A drone's cargo deck rests partly on its arms, and this part ties the deck to one 25 mm arm tube. Two hexagon posts, 10 mm across flats, come down from the deck and end 19 mm above the tube's axis, 21.5 mm to each side of it, with M3 threads open from below; between them two 3.5 mm power leads and a thinner signal lead run along the tube, centred about 18.7 mm above its axis and within 6 mm of its middle. It must slide on the tube until the deck has set its place, then hold there without a hole in the tube, and in the worst case it takes the whole 100 N of an upward tug at the cargo; the yearly need is 16.

Because the deck decides where it sits, I make it a pinch collar: a 25.2 mm bore slides freely, and an M3 bolt through two ears below closes a 2.5 mm slit once the deck is screwed down.

Two wings reach out at the top, their upper faces 19 mm above the axis to meet the posts. They are 7 mm thick, with a 3.4 mm hole under each post for a screw from below. The neck at each wing's root is 6 mm thick and 11 mm long. Half the tug, 50 N, acts 7.5 mm outside its middle: 50 × 7.5/66 + 50/66 = 6.4 MPa. The collar's own wall is thinner, 3.9 mm, and bends too, so it is to be tested.

Between the wings a 22 mm wide tunnel stays open above the collar, so the leads lie on top and are not trapped.

The profile is the same all along its 11 mm length. I print it in PA12 powder with the collar flat, so the layers run round the ring and the pinch does not pull them apart.

The part in CadQuery (millimetres):

```python
"""Deck saddle. A pinch collar with two wings that carry the deck's posts; the leads pass between them"""

import cadquery as cq

SIDES = (-1, 1)
M3_CLEAR = 3.4
ARM_Z = 563
TUBE_D = 25
COLLAR_D, COLLAR_PLAY, COLLAR_SLIT, EAR_L, EAR_T, EAR_BOLT = 33, 0.2, 2.5, 26, 12, 21  # pinch collars and their ears
CLAMP_H = 32
HUB_T = 3
HUB_TOP_Z = ARM_Z + CLAMP_H / 2 + HUB_T
SADDLE_T = 11
SADDLE_W = 54
SADDLE_SCREW_Y = 21.5
SADDLE_TUNNEL_W = 22
SADDLE_WING_T = 7

top = HUB_TOP_Z - ARM_Z
UPRIGHT = (True, True, False)

wings = cq.Workplane(origin=(0, 0, top - SADDLE_WING_T)).box(SADDLE_T, SADDLE_W, SADDLE_WING_T, centered=UPRIGHT)
tunnel = cq.Workplane().box(2 * SADDLE_T, SADDLE_TUNNEL_W, 2 * top)
collar = cq.Workplane("YZ").circle(COLLAR_D / 2).extrude(SADDLE_T / 2, both=True)
ears = cq.Workplane(origin=(0, 0, -EAR_L)).box(SADDLE_T, EAR_T, EAR_L, centered=UPRIGHT)
bore = cq.Workplane("YZ").circle((TUBE_D + COLLAR_PLAY) / 2).extrude(SADDLE_T, both=True)
slit = cq.Workplane(origin=(0, 0, -EAR_L)).box(2 * SADDLE_T, COLLAR_SLIT, EAR_L, centered=UPRIGHT)
pinch = cq.Workplane("XZ", origin=(0, 0, -EAR_BOLT)).circle(M3_CLEAR / 2).extrude(EAR_T, both=True)

saddle = (
    cq.Workplane()
    .box(SADDLE_T, COLLAR_D + 1, top, centered=UPRIGHT)
    .union(wings)
    .cut(tunnel)
    .union(collar)
    .union(ears)
    .cut(bore)
    .cut(slit)
    .cut(pinch)
)

screws = (
    cq.Workplane()
    .pushPoints([(0, s * SADDLE_SCREW_Y) for s in SIDES])
    .circle(M3_CLEAR / 2)
    .extrude(2 * top)
)

result = saddle.cut(screws)
```
